Six posts hold the two plates of a palm-sized quadcopter apart, which makes 24,000 a year.
- The plates' facing sides are 14 mm apart.
- From below, an M2 x 6 screw comes through a 2.5 mm plate.
- From above comes either an M2 x 6 screw through a 1.6 mm plate, or an M2 x 8 screw through that plate and a 2 mm foot.
- Soft sleeves with a 3.3 mm bore are pushed over four of the posts and must grip them.
- At the tightest place a propeller guard passes 2.8 mm from the post's axis.
- A hand pressing on the deck can put 25 N on one post.
- Pilots undo the upper screws for repairs, so the threads see repeated use.

Drawn aluminium bar of 3.5 mm suits both neighbours: it is 0.2 mm over the sleeves' bore, so they grip, and it stays 1 mm clear of the guard. The bar keeps its finished diameter, provided that the knurl is cut, since a rolled one would swell it. It only needs that straight knurl, a drilled hole, tapping and cutting to 14 mm.

The hole runs right through at 1.6 mm, the core size for M2, and is tapped 5.5 mm deep from each end. The screws enter by 3.5 mm from below and 4.4 mm from above, so none runs out of thread, and 3 mm in the middle stays untapped. Around the thread 0.75 mm of wall is left, less the grooves of the knurl. Even with 0.25 mm gone all round, the section would carry only about 6 MPa under 25 N, so load does not decide the size. Chamfers of 0.2 mm take off the sharp ends and help the sleeves on.

The part in build123d (millimetres):

```python
"""Standoff. Straight-knurled, tapped M2 at both ends."""

from build123d import *

M2 = 2
M2_PITCH = 0.4
POST_D, POST_H, POST_THREAD, POST_CHAMFER = 3.5, 14, 5.5, 0.2
SEAT = (Align.CENTER, Align.CENTER, Align.MIN)

with BuildPart() as post:
    Cylinder(POST_D / 2, POST_H, align=SEAT)
    chamfer(post.edges().filter_by(GeomType.CIRCLE), POST_CHAMFER)
    Hole((M2 - M2_PITCH) / 2)
    with Locations((0, 0, POST_THREAD / 2), (0, 0, POST_H - POST_THREAD / 2)):
        Cylinder(M2 / 2, POST_THREAD, mode=Mode.SUBTRACT)

result = post.part
```
